This piece joins a wearer's fitted thigh shell to the top of a powered leg. We need 5 a year.

Heights are from the upper face of the steel adapter below, on its centre. That adapter ends in a flange 46 mm square and 5 mm thick, corners 5 mm, with four M6 threads on a 36 mm square. M6 × 16 screws come from above through a 48 mm square, 3 mm thick plate and four metal sleeves, 10 mm outside and 8 mm long. The fitted shell is laminated in at a height of about 44 mm, where it is round and 94 mm across.

A 9 mm cable coupling must be held at the front outer corner: its axis passes 44 mm forward, 33 mm outward and 8 mm up, leaning 20° forward.

It carries 1130 N of weight and 85 N m of knee torque, next to skin and sweat.

The shape runs from a square flange to a round shell, with a cable holder on one corner. At 5 a year that suits sintered PA12, which needs no tool and stands sweat.

Outside, it grows from 52 mm square to 102 mm, almost round, over 48.5 mm of height. The wall is about 3.5 mm at the rim and thicker toward the floor, where the knee torque enters.

The floor is 8 mm thick, the length of the sleeves. They sit in 10.2 mm holes, so the screws clamp metal to metal; nylon alone would creep and let them loosen. Below the floor, a recess 46.6 mm square and 4 mm deep drops over the flange and keeps the socket from turning on its screws.

A ring 8 mm long with a 9.2 mm bore holds the coupling; the bore is 0.2 mm loose, so the coupling's fixed half is glued into the ring. It grows on a stalk from the wall, which saves a bracket. The piece is to be proof-loaded before anyone wears it.

The part in FreeCAD (millimetres):

```python
"""Socket end. The origin lies at the height of the knee axis, and the adapter's upper face at z = 51.5; x points forward, y inward and z up."""

import math
import FreeCAD as App
import Part
from FreeCAD import Vector


def polar(r, degrees, at=(0, 0), z=0):
    return Vector(at[0] + r * math.cos(math.radians(degrees)), at[1] + r * math.sin(math.radians(degrees)), z)


THIGH_Z = 1.3  # the socket's axis lies so far outward of the plane from which SIGNAL_PLUG_AT (forward, up, outward) is measured
ADAPTER_Y = (21.5, 46.5)
ADAPTER_FLANGE, FLANGE_THICK, FOUR_HOLES = 46, 5, 36
SOCKET = [(47.5, 52, 10), (54.5, 68, 24), (65, 84, 38), (80, 96, 46), (96, 102, 50)]  # height, width, corner radius
SOCKET_WALL = 3.5
SOCKET_FLOOR = 8
SOCKET_SLEEVE = (6.4, 10)  # the screws clamp metal, not the socket's floor
SIGNAL_PLUG_AT, SIGNAL_PLUG_TURN, SIGNAL_PLUG = (37.5, 42, 34), -20, 9


def outline(circles, z):
    """The wire at level z that runs counterclockwise around the circles (x, y, radius)."""
    pairs = list(zip(circles, circles[1:] + circles[:1]))
    normals = [math.degrees(math.atan2(b[1] - a[1], b[0] - a[0]) - math.acos((a[2] - b[2]) / math.dist(a[:2], b[:2]))) for a, b in pairs]
    edges = []
    for k, (a, b) in enumerate(pairs):
        enter, leave = normals[k - 1], normals[k]
        sweep = (leave - enter) % 360
        edges.append(Part.Arc(polar(a[2], enter, a, z), polar(a[2], enter + sweep / 2, a, z), polar(a[2], leave, a, z)).toShape())
        edges.append(Part.LineSegment(polar(a[2], leave, a, z), polar(b[2], leave, b, z)).toShape())
    return Part.Wire(edges)


def slab(wire, height):
    """The wire's face extruded upward."""
    return Part.Face(wire).extrude(Vector(0, 0, height))


def rounded_box(z, width, radius):
    c = width / 2 - radius
    return outline([(c, c, radius), (-c, c, radius), (-c, -c, radius), (c, -c, radius)], z)


def loft(sections):
    """A smooth solid through rounded squares (height, width, corner radius)."""
    return Part.makeLoft([rounded_box(z, w, r) for z, w, r in sections], True, False, False, 8)


SOCKET_HOLES = [(x * FOUR_HOLES / 2, y * FOUR_HOLES / 2) for x in (-1, 1) for y in (-1, 1)]
SOCKET_SEAT = ADAPTER_Y[1] + FLANGE_THICK
SIGNAL_PLACE = App.Placement(
    Vector(SIGNAL_PLUG_AT[0], THIGH_Z - SIGNAL_PLUG_AT[2], SIGNAL_PLUG_AT[1]),
    App.Rotation(Vector(0, 1, 0), -SIGNAL_PLUG_TURN),
)


def signal_clip():
    """A ring for the signal plug, on a stalk that grows from the socket's wall."""
    clip = slab(outline([(0, 0, SIGNAL_PLUG / 2 + 2), (-16, 14, 4)], 15), 8)
    return clip.cut(Part.makeCylinder((SIGNAL_PLUG + 0.2) / 2, 8, Vector(0, 0, 15)))


floor = SOCKET_SEAT + SOCKET_FLOOR
socket = loft(SOCKET)
socket = socket.fuse(signal_clip().transformed(SIGNAL_PLACE.toMatrix()))
room = [(floor, 53, 13), (67, 73, 31), *[(z + 1, w - 2 * SOCKET_WALL, r - SOCKET_WALL) for z, w, r in SOCKET[3:]]]
socket = socket.cut(loft(room))
socket = socket.cut(slab(rounded_box(SOCKET[0][0], ADAPTER_FLANGE + 0.6, 5), SOCKET_SEAT - SOCKET[0][0]))
for x, y in SOCKET_HOLES:
    socket = socket.cut(Part.makeCylinder((SOCKET_SLEEVE[1] + 0.2) / 2, floor + 1 - SOCKET_SEAT, Vector(x, y, SOCKET_SEAT)))

result = socket
Part.show(result)
```
